- Hinge and centring spring for an aircraft's elevator, with no other pivot.
- Datum: the hinge line at mid-length; x forward.
- It lies on two flat plates, each 18 mm long. The fixed one starts at x 0.4 and the moving one at x -0.4.
- A coil 6.2 mm in diameter stands through the middle, from x -0.6 to 2.0. The moving plate has an opening 8.6 mm long round it.
- Travel: 25° each way.
- A magnetic drive gives 0.032 mN·m at centre, falling with the cosine of the angle, and must reach full travel in still air.
- The flap's inertia is 0.85 g·mm². The wings shake the tail at 30 Hz and, more weakly, at 60 Hz; the flap should ring at neither.
- Used indoors; five a year.

The spring must be soft enough for the drive, yet stiff enough to ring clear of 30 Hz. PET film 0.03 mm thick, bending over the 0.8 mm between the plates, does both. Two straps 2.7 mm wide give 4000 × 5.4 × 0.03³ / 12 / 0.8 = 0.061 mN·m per radian. At 25° that takes 0.027 mN·m, and the drive still gives 0.032 × cos 25° = 0.029 mN·m. With the flap's inertia it rings near 43 Hz, between the two shaking rates.

The film's surface strain at full travel is 0.015 × 0.436 / 0.8 = 0.8%, which PET springs back from.

The straps stand 6.5 mm to each side of the middle, clear of coil and opening, and are 7 mm long for glue on both plates. A bar 1.2 mm wide joins them from x 2.3, just ahead of the coil. It keeps them parallel and lets both go on as one piece. A laser cuts the outline flat.

CAD program (CadQuery, mm):

```python
"""Hinge film."""

import cadquery as cq

COIL_FRONT = 2
STRAP_L, STRAP_T, STRAP_AT = 7, 0.03, 6.5
ELEVATOR_STRAP_W = 2.7
strap_w = ELEVATOR_STRAP_W

film = (
    cq.Workplane("XY")
    .rect(STRAP_L, 2 * STRAP_AT + strap_w)
    .extrude(STRAP_T)
    .cut(
        cq.Workplane("XY")
        .center(COIL_FRONT + 0.3 - STRAP_L / 2, 0)
        .rect(STRAP_L, 2 * STRAP_AT - strap_w)
        .extrude(STRAP_T)
    )
)

result = film
```
